Two cams lift a rail that presses filters against a deck in a mist collector; design the hand lever that turns them, for the right side seen from the front, 300 a year. Its axis runs front to back, 84.7 mm under the deck and 30.3 mm from the side wall. It turns in two 3 mm plates with 10.4 mm bores, 410 mm apart over their outsides. The cams are 12 mm wide with 10.1 mm bores, 195 mm either side of the middle, each held by a 3 mm cross pin square to its lobe. Shut, the lobes lean 4 degrees from upright toward the wall, and the lever must stop against the deck there. Open, it rests on a steel angle 28.3 mm outward of the axis, and must block a door latch 190 mm below the axis and within 10 mm of the front panel, which is 236.6 mm ahead of the middle. The hand force is about 20 N.

Shaft, arm and stop can be one bent rod, with no joint to work loose. The bores call for 10 mm; I take S355, bend it at a 20 mm radius, twice the diameter, then drill and zinc plate it.

The shaft starts 5 mm behind the rear plate and runs 436 mm to the arm. That puts the arm's front 5.6 mm behind the front panel, in the latch's way when open. The arm is 190 mm long, so it reaches down to the latch. At 20 N the bending stress is 20 × 190 / 98 = 39 MPa.

The end turns up into a 32 mm hook. With the arm 16 degrees above level, the hook's tip is 195 sin 16° + 32.2 cos 16° = 84.7 mm above the axis, just on the deck, and leaves room for fingers between arm and deck. The two 3 mm pin holes are turned 12 degrees from the arm, so the lobes then stand 4 degrees past upright.

The model, in build123d:

```python
"""Near clamp lever: the right one, seen from the front.

Z runs forward from the shaft's rear end, and X along the arm; shut, the hook points up, toward -Y.
Names that end in _Z are heights above the cabinet's foot.
"""

from math import cos, radians, sin
from build123d import *

T = 1.2
T2 = 2
T3 = 3
NEAR, FAR = SIDES = (-1, 1)
SEAL_DECK_Z = 716
GASKET_SET = 7.5
RUNNER_H = 54
FILTER_Z = SEAL_DECK_Z - GASKET_SET - T
CAM_R = 8
CAM_W = 12
THROW = 12
OVER_CENTRE = 4
CAM_PIN = 3
ROD_D = 10
ROD_L = 436
ROD_TAIL = 5
ROD_BEND = 20
LEVER_L = 190
LEVER_RISE = 16
CLAMP_L = 410
CLAMP_PLAY = 1
RAIL_L = CLAMP_L - 2 * T3 - 2 * CLAMP_PLAY
CAM_Y = (RAIL_L - CAM_W) / 2
LEAN = radians(LEVER_RISE)  # of the shut lever, above level
LIFT = THROW * cos(radians(OVER_CENTRE))
RAIL_Z = FILTER_Z - RUNNER_H
ROD_Z = RAIL_Z - T2 - CAM_R - LIFT
HOOK_L = (SEAL_DECK_Z - ROD_Z - (LEVER_L + ROD_D / 2) * sin(LEAN)) / cos(LEAN)  # shut, the lever's hook is on the deck
PIN_TURN = OVER_CENTRE - LEVER_RISE
CUT = Mode.SUBTRACT
side = NEAR

with BuildPart() as p:
    with BuildLine():
        FilletPolyline((0, 0, 0), (0, 0, ROD_L), (LEVER_L, 0, ROD_L), (LEVER_L, side * HOOK_L, ROD_L), radius=ROD_BEND)
    with BuildSketch():
        Circle(ROD_D / 2)
    sweep()
    with BuildSketch(Plane.YZ.rotated((0, 0, side * PIN_TURN))), Locations((0, ROD_TAIL + CLAMP_L / 2)), GridLocations(0, 2 * CAM_Y, 1, 2):
        Circle(CAM_PIN / 2)
    extrude(amount=ROD_D, both=True, mode=CUT)

result = p.part
```
